A robot's wrist swings in a fork. On one side its pivot must also carry a small drive shaft through its centre. This part is that pivot.

The datum is the wrist body's side face; plus is outward.
- Wrist body: 44 mm bore, grease inside; six M4 threads on a 52 mm circle. A gear's back face is at −11 mm.
- Fork: shaft seal 60 × 72 × 7 mm from 5 to 12 mm, then a ball bearing of 60 mm bore from 12 to 22 mm, whose inner ring must be free to slide.
- Drive shaft: two bearings 15 × 28 × 7 mm, from −10 to −3 and from 17 to 24 mm. Between them is a 17 × 26 × 6 mm seal that keeps the grease in.
- Screws can be reached only from outside.
- Radial load at the fork bearing: 1.5 kN.
- 400 a year.

Apart from the screw holes, every surface here is round and shares one axis, so the part is turned from C45. As turned, at about 200 HB, it is too soft a track for the fork's seal, which wants about 45 HRC. So the part must be chemically nickel-plated before it is fitted, 0.02 mm thick and about 500 HV; the sizes here hold after plating.

A 43.98 mm spigot, 10 mm long, centres it in the wrist body. An O-ring groove in the spigot, 41 mm at its floor, keeps the grease in. Outside is a journal of 59.98 mm, 24 mm long, on which the fork's seal runs and the bearing's inner ring slides. A slope at its inner end leads it through the seal's lip.

Inside, both ends are bored for a light press on the 28 mm bearings. The seal's seat lies behind the inner one, and the rest is bored 22 mm.

Six M4 screws pass through the full 24 mm length, as they must enter from outside. The load acts 17 mm from the face, which adds 4 × 25.5 / (6 × 0.052) = 330 N to a screw, against about 4 kN of preload.

CAD program (build123d, mm):

```python
"""Cartridge. Its axis is z, plus outward; the wrist body's side face, the brief's datum, is at z = 38."""

import math
from functools import cache
from typing import NamedTuple
from build123d import *

GROUND = Location()
LEAD = 0.5  # lead-in on bores and spigots
TIGHT = 0.02  # press fit, on the diameter; the bearings' seats here take half of it
G_EIGHTH = 9.728  # pipe thread G1/8
PITCH = {3: 0.5, 4: 0.7, 5: 0.8, 6: 1, 8: 1.25, 10: 1.5, 12: 1.75, 16: 2, 20: 1.5, 25: 1.5, G_EIGHTH: 0.907}
CLEAR = {3: 3.4, 4: 4.5, 5: 5.5, 6: 6.6, 8: 9, 10: 11, 12: 13.5, 16: 17.5}


def on_x(x, y=0, z=0, way=1):
    return Plane((x, y, z), x_dir=(0, way, 0), z_dir=(way, 0, 0))


def on_z(z, x=0, y=0, way=1):
    return Plane((x, y, z), x_dir=(1, 0, 0), z_dir=(0, 0, way))


def polar(r, angle):
    return r * math.cos(math.radians(angle)), r * math.sin(math.radians(angle))


def ring(d, n, start=0):
    return [polar(d / 2, start + 360 * k / n) for k in range(n)]


class Bolts(NamedTuple):
    """A set of screws. face is the tapped piece's face and looks at the heads; grip is what they clamp."""

    face: Plane
    spots: list
    m: int
    length: float
    grip: float
    through: float = 0  # wall, where the thread runs right through
    button: bool = False

    @property
    def thread(self):
        return self.through or math.ceil(self.length - self.grip + 1.5 * PITCH[self.m])

    @property
    def drilled(self):
        return self.through or self.thread + math.ceil(1.6 * PITCH[self.m])

    @property
    def heads(self):
        return self.face.offset(self.grip)

    def places(self, frame=GROUND):
        return [frame * self.heads.location * Pos(*spot) for spot in self.spots]


HOUSE_X = 62
FORK_BEARING = (60, 78, 10)
KNUCKLE_X1 = 38
CROSS_BORE = 44
CARTRIDGE_X0, CARTRIDGE_BORE, CARTRIDGE_RING, CARTRIDGE_GROOVE = 28, 22, 41, (32, 34.6)
CARTRIDGE_BOLTS = Bolts(on_x(KNUCKLE_X1), ring(52, 6, 30), 4, 35, HOUSE_X - KNUCKLE_X1)
CROSS_BEARING, CROSS_SEAL, CROSS_SEAL_X = (15, 28, 7), (17, 26, 6), 43


def corners(points):
    """Each corner (x, y) or (x, y, radius) as its arc's start, middle and end; a sharp corner as its point."""
    out = []
    for before, at, after in zip([points[-1], *points], points, [*points[1:], points[0]]):
        p = Vector(*at[:2])
        if len(at) < 3:
            out.append([p])
            continue
        a, b = (Vector(*before[:2]) - p).normalized(), (Vector(*after[:2]) - p).normalized()
        half = math.radians(a.get_angle(b)) / 2
        leg = at[2] / math.tan(half)
        out.append([p + a * leg, p + (a + b).normalized() * (at[2] / math.sin(half) - at[2]), p + b * leg])
    return out


def outline(points):
    """A face in the XY plane from its corners."""
    if sum(p[0] * q[1] - q[0] * p[1] for p, q in zip(points, [*points[1:], points[0]])) < 0:
        points = points[::-1]
    bends, edges = corners(points), []
    for bend, following in zip(bends, [*bends[1:], bends[0]]):
        if len(bend) == 3:
            edges.append(Edge.make_three_point_arc(*bend))
        if (following[0] - bend[-1]).length > 1e-6:
            edges.append(Edge.make_line(bend[-1], following[0]))
    return Face(Wire(edges))


def turned(profile, plane=Plane.XY, mode=Mode.ADD):
    """Revolves the corners (radius, height) about the plane's normal."""
    return revolve(Plane(plane.origin, plane.x_dir, -plane.y_dir) * outline(profile), Axis(plane.origin, plane.z_dir), mode=mode)


def sleeve(bore, d, start, end, plane=Plane.XY, mode=Mode.ADD):
    return turned([(bore / 2, start), (d / 2, start), (d / 2, end), (bore / 2, end)], plane, mode)


def pattern_cut(profile, places):
    with BuildPart(mode=Mode.PRIVATE) as tool:
        turned(profile)
    add([place * tool.part for place in places], mode=Mode.SUBTRACT)


def holes(plane, where, d, depth, frames=(GROUND,)):
    pattern_cut([(0, -depth), (d / 2, -depth), (d / 2, 1e-3), (0, 1e-3)], [f * plane.location * Pos(*s) for f in frames for s in where])


def cartridge_profile():
    """Its outside, the inside from the outer end, where the drive shaft's pulley sits, and the inside from the gear's end."""
    bearing, wide, seal = (CROSS_BEARING[1] - TIGHT / 2) / 2, CROSS_BEARING[2], CROSS_SEAL[1] / 2
    spigot, journal, bore, inner = CROSS_BORE / 2 - 0.01, FORK_BEARING[0] / 2 - 0.01, CARTRIDGE_BORE / 2, CARTRIDGE_X0 + wide
    outside = [(spigot - LEAD, CARTRIDGE_X0), (spigot, CARTRIDGE_X0 + LEAD), (spigot, KNUCKLE_X1), (journal - 1, KNUCKLE_X1), (journal, KNUCKLE_X1 + 2.5), (journal, HOUSE_X)]
    pulley_end = [(bearing + LEAD, HOUSE_X), (bearing, HOUSE_X - LEAD), (bearing, HOUSE_X - wide), (bore, HOUSE_X - wide)]
    gear_end = [(bearing + LEAD, CARTRIDGE_X0), (bearing, CARTRIDGE_X0 + LEAD), (bearing, inner), (seal + 0.3, inner), (seal, inner + 0.8), (seal, CROSS_SEAL_X), (bore, CROSS_SEAL_X)]
    return outside, pulley_end, gear_end


@cache
def make_cartridge():
    outside, pulley_end, gear_end = cartridge_profile()
    with BuildPart() as cartridge:
        turned(outside + pulley_end + gear_end[::-1])
        sleeve(CARTRIDGE_RING, CROSS_BORE, *CARTRIDGE_GROOVE, mode=Mode.SUBTRACT)
        holes(on_z(HOUSE_X), CARTRIDGE_BOLTS.spots, CLEAR[4], CARTRIDGE_BOLTS.grip)
    return cartridge.part


result = make_cartridge()
```
